Each drive wheel of a garden robot has a nut in its hub that must be kept free of grass and mud, yet stay within reach for service with a small screwdriver. Depths count from the hub's outer face. The cap lies in a recess 27.6 mm across and 2 mm deep.

Below that is a bore of 24.8 mm, with a groove of 25.4 mm diameter at 5.7 to 6.0 mm depth, and free depth to 7.3 mm near the wall. The 8 mm shaft end comes up to 2.5 mm depth, and the nut, 15 mm over its corners, to 3.2 mm. The wheel turns at 36 rpm and gets wet. 200,000 are needed a year.

Nothing but the cap's own grip is needed at 36 rpm, so it snaps in and has no separate fastener. PP bends without cracking and shrugs off water.

The flange is 2 mm thick and flush with the hub, which leaves 0.5 mm over the shaft end. At 26.4 mm across it has a 0.6 mm seam all round, but a blade can't lever it out there: the flange lies flat on the recess's floor and has no edge to get under. So its rim has a tab between two claws, 5 mm wide and 1.2 mm thick, on a foot of the same width that rises 1 mm from the flange and runs 2 mm in from its edge. The tab reaches 1.3 mm outward past that edge with its underside 1 mm above the hub's face, so that a small screwdriver can be twisted under it.

Four claws, 6 mm wide and 1 mm thick, reach 7 mm deep, outside the nut. Their barbs stand 0.3 mm proud of the bore. Bent over 3.7 mm, a claw sees 1.5 x 1 x 0.3 / 3.7² = 3.3% strain, which PP bears for a few removals. Tapered ends lead the claws in, and rounded roots spare the corner.

The necks above the barbs are undercut, so the mould has two half-ring slides there. They run up past the flange's edge to form the tab's underside too.

The part in CadQuery (millimetres):

```python
"""Hub cap."""

import cadquery as cq

SEAM = 0.6
DRAFT = 1
CAP_BEAD = 0.3
HUB_BORE = 12.4
CAP_THICK, CLAWS, CLAW_WIDE, CLAW_THICK, CLAW_PLAY = 2, 4, 6, 1, 0.05  # a cap's flange and the claws under it
CLAW_BARB, CLAW_END = 5.7, 7  # below the cap's face
HUB_CAP_R = 13.8  # the recess that the hub cap lies in
TAB_WIDE, TAB_THICK, TAB_REACH, TAB_GAP, TAB_FOOT = 5, 1.2, 1.3, 1, 2  # the tab for a screwdriver: its reach past the flange's edge, the gap under it, its foot's length


def cap_claw(bore):
    """A springy claw under a cap's flange, whose barb snaps behind the lip of its bore"""
    neck, root = bore - CLAW_PLAY, -CAP_THICK
    back = neck - CLAW_THICK
    barb = [(neck, 0.4 - CLAW_BARB), (bore + CAP_BEAD, -CLAW_BARB), (bore - 0.4, -CLAW_END)]
    points = [(back - 1, root / 2), (neck + 0.5, root / 2), (neck + 0.5, root), (neck, root), *barb, (back + 0.1, -CLAW_END), (back, root), (back - 1, root)]
    profile = (
        cq.Sketch()
        .polygon(points + points[:1])
        .vertices(cq.selectors.NearestToPointSelector((neck, root, 0)))
        .fillet(0.3)
        .reset()
        .vertices(cq.selectors.NearestToPointSelector((back, root, 0)))
        .fillet(0.5)
        .reset()
    )
    ring = cq.Workplane("XZ").placeSketch(profile).revolve(360, (0, 0, 0), (0, 1, 0))
    # YX looks down, so the claw narrows toward its end
    sector = cq.Workplane("YX").center(0, -bore).rect(CLAW_WIDE, 2 * bore).extrude(CLAW_END + 1, taper=DRAFT)
    return ring.intersect(sector)


edge = HUB_CAP_R - SEAM
cap = cq.Workplane("XY").circle(edge).extrude(-CAP_THICK)

claw = cap_claw(HUB_BORE)
for k in range(CLAWS):
    cap = cap.union(claw.rotate((0, 0, 0), (0, 0, 1), (180 + 360 * k) / CLAWS))

# The tab and its foot, between two claws; the ring cut away leaves the screwdriver's gap
tab = (
    cq.Workplane("XY")
    .center((TAB_FOOT - TAB_REACH) / 2 - edge, 0)
    .rect(TAB_REACH + TAB_FOOT, TAB_WIDE)
    .extrude(TAB_GAP + TAB_THICK, taper=DRAFT)
)
gap = cq.Workplane("XY").workplane(offset=-1).circle(edge + TAB_REACH + 1).circle(edge).extrude(TAB_GAP + 1)

result = cap.union(tab.cut(gap))
```
